A toy rover carries one AA cell, up to 14.5 mm across and 50.5 mm long, in a holder on its flat deck; a child changes the cell by hand, and it must stay put when the rover is upside down. From the deck, at the axis of the 2.5 mm countersunk screw that comes down through the holder's middle, two tabs stand 8.75 mm ahead to keep it square, a switch begins 20.8 mm ahead and an upright 25 mm behind. Each end takes a bought contact rivet with a 3 mm shank, a 7 mm head 0.3 mm thick and a soldered lead, and the minus end also a 4.8 mm coil spring, 8 mm long when free, that should work at about 3.5 mm; 100,000 are needed a year.

The cell, two rivet heads and the compressed spring add up to about 54.4 mm, which sets the length between the end walls. The trough is 14.8 mm wide, so the largest cell still drops in.

Two clips in the long walls hold the cell. Each is 17 mm long and 1.2 mm thick, and carries a barb that reaches in 1.2 mm above the cell's middle. The largest cell pushes each barb aside by about 1.05 mm as it passes; over about 11 mm of wall that is a strain of some 1.5 %, which ABS takes briefly. Elsewhere the sides drop to 9.2 mm, so fingers can reach the cell.

The barbs are undercut. Slots in the floor let blades of the mould rise beneath them, which avoids slides inside the trough. Two outside slides form the rivet and lead holes in the end walls. These walls are 1.6 mm thick, recessed to 1 mm where the rivets are set. The outside is 17.2 mm wide and leaves 0.15 mm to the deck's tabs.

The part in CadQuery (millimetres):

```python
"""Cell holder. Lies along y on z = 0; the minus end is at -y."""

import cadquery as cq

DRAFT = 1  # degrees; the walls and slots of this part take half of it
HOLDER_L = 57.6
HOLDER_W = 17.2
HOLDER_H = 15.4
HOLDER_FLOOR = 1.5
HOLDER_WALL, HOLDER_END, HOLDER_SIDE_H, CLIP_L, CLIP_H = 1.2, 1.6, 9.2, 17, 14
BARB, BARB_L, BARB_Z = 1.2, 8, 12.6
CELL_D = 14.3
CELL_Z = HOLDER_FLOOR + CELL_D / 2
TERMINAL_D = 3
TERMINAL_RECESS = 0.6
TERMINAL_RECESS_D = 7.6
LEAD_HOLE, LEAD_HOLE_D, FLOOR_HOLE = (5.4, 3.2), 2.4, (4.5, 22)


def clip_room():
    """Slots in the holder's floor, under the barbs of its clips."""
    inner = HOLDER_W / 2 - HOLDER_WALL
    x = inner - (BARB + 1.2) / 2
    return (
        cq.Workplane("XY")
        .pushPoints([(x, 0), (-x, 0)])
        .rect(BARB + 1.4, BARB_L + 0.6)
        .extrude(BARB_Z, taper=DRAFT / 2)
    )


half, inner, end = HOLDER_W / 2, HOLDER_W / 2 - HOLDER_WALL, HOLDER_L / 2 - HOLDER_END
holder = cq.Workplane("XY").rect(HOLDER_W, HOLDER_L).extrude(HOLDER_H, taper=DRAFT / 2)

# shoulders of the end walls
shoulder_plane = cq.Workplane("XZ", origin=(0, end - 0.3, 0))
crest = (
    shoulder_plane
    .polyline([(-half + 0.02, 0), (half - 0.02, 0), (half - 0.2, HOLDER_H - 0.05), (0.2 - half, HOLDER_H - 0.05)])
    .close()
    .extrude(-(HOLDER_END + 1))
    .edges("|Y and >Z")
    .fillet(5)
)
shoulder = (
    cq.Workplane("XZ", origin=(0, end - 0.3, 0))
    .moveTo(-half - 1, HOLDER_SIDE_H)
    .lineTo(half + 1, HOLDER_SIDE_H)
    .lineTo(half + 1, HOLDER_H + 1)
    .lineTo(-half - 1, HOLDER_H + 1)
    .close()
    .extrude(-(HOLDER_END + 1))
    .cut(crest)
)
holder = holder.cut(shoulder).cut(shoulder.mirror("XZ"))

cavity = (
    cq.Workplane(cq.Plane(origin=(0, 0, HOLDER_H), xDir=(1, 0, 0), normal=(0, 0, -1)))
    .rect(2 * (inner + 0.06), 2 * (end + 0.06))
    .extrude(HOLDER_H - HOLDER_FLOOR, taper=DRAFT / 2)
)
holder = holder.cut(cavity)

sides = [
    (-end - 0.06, HOLDER_H + 1),
    (-end, HOLDER_SIDE_H),
    (-CLIP_L / 2 - 1.5, HOLDER_SIDE_H),
    (-CLIP_L / 2, CLIP_H),
    (CLIP_L / 2, CLIP_H),
    (CLIP_L / 2 + 1.5, HOLDER_SIDE_H),
    (end, HOLDER_SIDE_H),
    (end + 0.06, HOLDER_H + 1),
]
clip_top = cq.selectors.BoxSelector(
    (-1, -CLIP_L / 2 - 0.1, CLIP_H - 0.1), (1, CLIP_L / 2 + 0.1, CLIP_H + 0.1)
)
clip_foot = cq.selectors.BoxSelector(
    (-1, -CLIP_L / 2 - 1.6, HOLDER_SIDE_H - 0.1), (1, CLIP_L / 2 + 1.6, HOLDER_SIDE_H + 0.1)
)
side_cut = (
    cq.Workplane("YZ", origin=(-HOLDER_W, 0, 0))
    .polyline(sides)
    .close()
    .extrude(2 * HOLDER_W)
)
side_cut = side_cut.edges("|X").edges(clip_top).fillet(1.5)
side_cut = side_cut.edges("|X").edges(clip_foot).fillet(1)
holder = holder.cut(side_cut).cut(clip_room())

barb = (
    cq.Workplane("XZ", origin=(0, BARB_L / 2, 0))
    .polyline([(inner + 0.3, BARB_Z - 1.8), (inner - BARB, BARB_Z), (inner - BARB, BARB_Z + 0.4), (inner + 0.3, CLIP_H)])
    .close()
    .extrude(BARB_L)
)
holder = holder.union(barb).union(barb.mirror("YZ"))

terminal_hole = (
    cq.Workplane("XZ", origin=(0, HOLDER_L, 0))
    .center(0, CELL_Z)
    .circle(TERMINAL_D / 2)
    .extrude(2 * HOLDER_L)
)
holder = holder.cut(terminal_hole)
for side in (1, -1):
    lead_hole = (
        cq.Workplane("XZ")
        .center(side * LEAD_HOLE[0], LEAD_HOLE[1])
        .circle(LEAD_HOLE_D / 2)
        .extrude(-side * HOLDER_L)
    )
    floor_hole = (
        cq.Workplane("XY")
        .center(side * FLOOR_HOLE[0], side * FLOOR_HOLE[1])
        .circle(LEAD_HOLE_D / 2)
        .extrude(HOLDER_FLOOR)
    )
    recess = (
        cq.Workplane("XZ", origin=(0, side * (HOLDER_L / 2 - TERMINAL_RECESS), 0))
        .center(0, CELL_Z)
        .circle(TERMINAL_RECESS_D / 2)
        .extrude(-side)
    )
    holder = holder.cut(lead_hole).cut(floor_hole).cut(recess)

holder = (
    holder.copyWorkplane(cq.Workplane("XY", origin=(0, 0, HOLDER_FLOOR)))
    .pushPoints([(0, 0)])
    .cskHole(2 * 1.35, 2 * 2.6, 90)
)

result = holder
```
